- Sits on the front end of one stator tooth and carries the coil's head clear of the steel. z = 0 is the tooth's end face; radii are from the motor's axis.
- Tooth: 4.5 mm wide, from its shoe at radius 18.8 mm to the yoke at 24.55 mm; twelve teeth, 30° apart.
- Slot film, 0.2 mm thick, lines both sides of the tooth and stands out to z = 1.5 mm.
- Coil: 0.75 mm wire, 21 turns, wound under tension; its head builds up 2.6 mm at the shoe and 3.4 mm at the yoke.
- Room: a 35 mm mandrel inside, a 52.7 mm bore outside, a bearing hub at z = 6.5 mm.
- Mains-fed winding, later moulded into hot resin.
- 240,000 a year.

The piece is a saddle between two cheeks, injection-moulded in PBT with 30% glass, a flame-retardant grade that insulates and stays stiff under the wire.

The saddle is as wide as the tooth, 4.5 mm, so the films pass on both sides of it. It is 2 mm high, 0.5 mm more than the films stand out, so the wire turns over plastic and not over a film's edge. Its top corners have a 0.5 mm radius for the same wire.

The cheeks keep the layers from sliding off. With the coil's head on the saddle, the wire reaches 4.6 mm at the shoe and 5.4 mm at the yoke, so the cheeks are 5 and 6 mm high. The inner one follows the bore 0.15 mm outside the mandrel. The outer is 0.85 mm thick and stays inside the 52.7 mm bore. Both taper with 0.6° of draft. There are no clips: the coil itself ties the cap to the tooth.

CAD program (build123d, mm):

```python
"""Insulator. The cap on a tooth's end, which lies at z = 0. Its saddle and cheeks fit round the ends of the two liners."""

from math import cos, radians, tan
from build123d import *

MOULD_DRAFT = 0.6
TEETH = 12
BORE_D = 35
TOOTH_W = 4.5
SHOE_Y = 18.8
YOKE_Y = 24.55
SLOT_GAP = 1.8
CAP_T, CAP_R, CHEEK_T, INNER_CHEEK_H, OUTER_CHEEK_H = 2, 0.5, 0.85, 5, 6


def slot_edge(y, gap=SLOT_GAP):
    """Half the width of a tooth's sector at height y, less that gap to its neighbour."""
    half = radians(180 / TEETH)
    return y * tan(half) - gap / 2 / cos(half)


def tooth_wedge(y0, y1, gap):
    return [(-slot_edge(y0, gap), y0), (slot_edge(y0, gap), y0), (slot_edge(y1, gap), y1), (-slot_edge(y1, gap), y1)]


def across_tooth(y):
    """A plane square to the tooth at height y; its sketches have the cap's x and z."""
    return Plane((0, y, 0), x_dir=(1, 0, 0), z_dir=(0, -1, 0))


with BuildPart() as p:
    with BuildSketch():
        Polygon(*tooth_wedge(BORE_D / 2 - 1, SHOE_Y, SLOT_GAP), align=None)
        Circle(BORE_D / 2 + 0.15, mode=Mode.SUBTRACT)
    extrude(amount=INNER_CHEEK_H, taper=MOULD_DRAFT)
    with BuildSketch():
        Polygon(*tooth_wedge(YOKE_Y, YOKE_Y + CHEEK_T, SLOT_GAP / 2), align=None)
    extrude(amount=OUTER_CHEEK_H, taper=MOULD_DRAFT)
    with BuildSketch(across_tooth(YOKE_Y + CHEEK_T / 2)) as s:
        Rectangle(TOOTH_W, CAP_T, align=(Align.CENTER, Align.MIN))
        fillet(s.vertices().group_by(Axis.Y)[-1], CAP_R)
    extrude(amount=YOKE_Y - SHOE_Y + CHEEK_T)

result = p.part
```
